Two of these parts, pushed in from opposite sides, carry the inner rings of an elbow's two ball bearings on a 7.99 mm pin and pass the pin nut's clamping force of 4 kN from one fork ear to the other without loading the balls. Measured from the joint's middle plane, where the two meet, each bearing's 12 mm bore runs from 8 to 14 mm, a 0.5 mm shim lies on the ring's outer face, and the fork's ear begins at 15.53 mm; the bearing's outer ring, 26.5 mm across, turns past this part, whose room is a round recess of 30 mm. Splashes from hand cleaning should be kept off the bearing's seal, and 400 are needed a year.

The force has to run through a tube inside the bearing, so the bush is a sleeve with a cap. It is 15.5 mm long, which makes a pair 31.0 mm and leaves 0.06 mm in the fork for assembly.

The seat is 11.98 mm, so the ring slides on and retaining compound fills the gap. The bore is 8 mm. At the chamfered nose, 11.68 mm outside and 8.3 inside, 4 kN gives 4,000 / 53 = 75 MPa, so 7075 is strong enough and light.

The 1 mm cap presses on the inner ring through the shim. I widen it to 28 mm so that it covers the seal like a lid; the shim keeps it 0.5 mm off the turning flange, and 1 mm remains to the recess wall. Turned from bar and anodised.

CAD program (FreeCAD, mm):

```python
"""Elbow bush."""

import FreeCAD as App
import Part
from FreeCAD import Vector

SLIP = 0.02  # off the seat of the bearing's inner ring, where retaining compound fills it
EDGE = 0.3
BOSS_THICK = 25
BOSS_D = 28
ARM_BEARING, ARM_SHIM = (12, 24, 6, 26.5, 1.5), (12.1, 15, 0.5)  # F6901-2RS
CAP_THICK = 1
BUSH_EDGE = 0.15
ELBOW_PIN_D = 8
ELBOW_CAP = BOSS_THICK / 2 + ARM_BEARING[4] + ARM_SHIM[2] + CAP_THICK  # the outer faces of the bushes


def half_section(points):
    """A face to revolve, from (radius, height) corners."""
    corners = [Vector(r, 0, z) for r, z in points]
    return Part.Face(Part.makePolygon(corners + corners[:1]))


def through_hole(diameter, depth, mouth, far):
    """A hole down from z = 0, chamfered at its mouth and its far end."""
    r = diameter / 2
    section = half_section([(0, 0), (r + mouth, 0), (r, -mouth), (r, far - depth), (r + far, -depth), (0, -depth)])
    return section.revolve(Vector(0, 0, 0), Vector(0, 0, 1), 360)


ELBOW_BUSH = dict(bore=ELBOW_PIN_D, seat=ARM_BEARING[0] - SLIP, cap=BOSS_D, length=ELBOW_CAP)


def bush_outside(seat, cap, length):
    """(radius, z) corners from the nose to the cap's outer face."""
    return [
        (seat / 2 - BUSH_EDGE, -length),
        (seat / 2, BUSH_EDGE - length),
        (seat / 2, -CAP_THICK),
        (cap / 2, -CAP_THICK),
        (cap / 2, -EDGE),
        (cap / 2 - EDGE, 0),
    ]


def capped_bush(bore, seat, cap, length):
    """It hangs from its cap's outer face."""
    section = half_section([(0, -length), *bush_outside(seat, cap, length), (0, 0)])
    bush = section.revolve(Vector(0, 0, 0), Vector(0, 0, 1), 360)
    return bush.cut(through_hole(bore, length, BUSH_EDGE, BUSH_EDGE))


result = capped_bush(**ELBOW_BUSH)
Part.show(result)
```
